Between two links of a robot arm runs a narrow turning seam, and behind it a ring is needed to stop dust and spilled coffee before they reach a roller bearing. The room is annular. Outside it is a standing bore of Ø85. One end is the turning link's rim, from about Ø77 to Ø83; 5 mm away is the bearing's standing outer ring, from Ø72 to Ø82. Inside, a steel gear part of Ø70 turns with the link. The seam moves at up to 180°/s, back and forth, and must add little drag. Other seals hold the grease. There are three such seams in an arm, and 600 arms a year.

Felt suits a slow seam: at 180°/s and 40 mm radius the rubbing speed is only 0.13 m/s. It needs no ground track, takes up small errors of the cast link, and holds the oil that keeps drag low. A rubber lip would want a smoother and rounder partner.

The ring is cut 6 mm thick for a 5 mm space, so it presses lightly on the turning rim. Its outside is 85.4 mm in the 85 mm bore; 0.2 mm a side keeps it standing still with the housing. The bore is 73 mm. That leaves 1.5 mm to the turning gear part, and the felt's back rests on the bearing's standing ring only.

A plain ring with square edges can be die cut from wool felt, and is then oiled. It is a barrier against dust and splashes, not against standing water.

The model, in FreeCAD:

```python
"""Large seam felt."""

import FreeCAD as App
import Part
from FreeCAD import Vector

SQUEEZE = 0.2
SKIRT_PLAY = 0.5
FELT_LAP = 1.5

spigot_d = 84
socket_d = 76
felt_t = 6

felt_sizes = socket_d - 2 * FELT_LAP, spigot_d + 2 * (SKIRT_PLAY + SQUEEZE)

part = Part.makeCylinder(felt_sizes[1] / 2, felt_t)
part = part.cut(Part.makeCylinder(felt_sizes[0] / 2, felt_t + 2, Vector(0, 0, -1)))

result = part
Part.show(result)
```
